- Foot of a bench-top teaching rig. It ties a tower to the bench and carries a circuit board. Datum: plate centre.
- Bench: four M6 bolts on a 165 mm square.
- Tower: four posts, 12 mm across, stand on top on a 114 mm square. Each has an M3 thread in its end, for a 16 mm screw that should enter about 10 mm.
- Board: six spacers on top, held by M3 screws that reach 4.4 mm below the top face, at (±41.5, ±55.5) and (55.5, ±41.5).
- Underneath: four stick-on feet, 20 mm square and 10 mm high, at (±74.5, ±69).
- Load: 15 N m of tipping from the tower while bolted down.
- The rig is carried by hand, so mass counts.
- Dry room; 60 a year.

The bolt square sets the size. A 175 mm plate leaves 5 mm from each bolt's centre to the edges, or 1.75 mm of metal beside a 6.5 mm hole. That is thin, but tipping across the diagonal pulls one bolt with only 15 / 0.233 = 64 N.

I mill it from 6 mm 6061 and anodise it black. The post screws are countersunk from below, so nothing stands proud between the feet, and a 16 mm screw enters its post by 10 mm.

Eight pockets 4.5 mm deep are cut in the underside. They take out about 78 cm³, or 0.21 kg, and leave a 1.5 mm skin on 4 mm ribs. They stay clear of the posts, the feet and the board screws, so the M3 threads for the board run through the full 6 mm. Pocket corners have a 7 mm radius, which lets a stout cutter do the work.

The model, in CadQuery:

```python
"""Base plate."""

import cadquery as cq

CLEAR = {2.5: 2.9, 3: 3.4, 4: 4.5}
SUNK_HEAD = 6.72  # ISO 10642 M3
EDGE = 0.5
PLATE_T, BASE_W, BASE_R, BASE_HOLE, BASE_HOLE_PITCH = 6, 175, 4, 6.5, 165  # four M6 bolts hold it to the bench for a run
LOWER_PITCH = 114
POCKET, POCKET_RIB, SIDE_POCKET, POCKET_DEPTH, POCKET_R = 47, 4, (30, 74), 4.5, 7  # under the base
BOARD_SCREW = (41.5, 55.5)
BOARD_HOLES = [(sx * BOARD_SCREW[0], sy * BOARD_SCREW[1]) for sx in (-1, 1) for sy in (-1, 1)] + [(BOARD_SCREW[1], sy * BOARD_SCREW[0]) for sy in (-1, 1)]


plate = (
    cq.Workplane("XY")
    .box(BASE_W, BASE_W, PLATE_T, centered=(True, True, False))
    .edges("|Z")
    .fillet(BASE_R)
    .faces(">Z")
    .edges()
    .chamfer(EDGE)
    .faces(">Z")
    .workplane(origin=(0, 0, 0))
    .rarray(BASE_HOLE_PITCH, BASE_HOLE_PITCH, 2, 2)
    .hole(BASE_HOLE)
    .faces(">Z")
    .workplane(origin=(0, 0, 0))
    .pushPoints(BOARD_HOLES)
    .hole(3)  # M3
    .faces("<Z")
    .workplane(origin=(0, 0, 0))
    .rarray(LOWER_PITCH, LOWER_PITCH, 2, 2)
    .cskHole(CLEAR[3], SUNK_HEAD, 90)
)

# pockets
side = POCKET + 1.5 * POCKET_RIB + SIDE_POCKET[0] / 2
pockets = (
    cq.Sketch()
    .rarray(POCKET + POCKET_RIB, POCKET + POCKET_RIB, 2, 2)
    .rect(POCKET, POCKET)
    .reset()
    .push([(-side, 0), (side, 0)])
    .rect(SIDE_POCKET[0], SIDE_POCKET[1])
    .reset()
    .push([(0, -side), (0, side)])
    .rect(SIDE_POCKET[1], SIDE_POCKET[0])
    .reset()
    .vertices()
    .fillet(POCKET_R)
    .reset()
)
plate = plate.cut(cq.Workplane("XY").placeSketch(pockets).extrude(POCKET_DEPTH))

result = plate
```
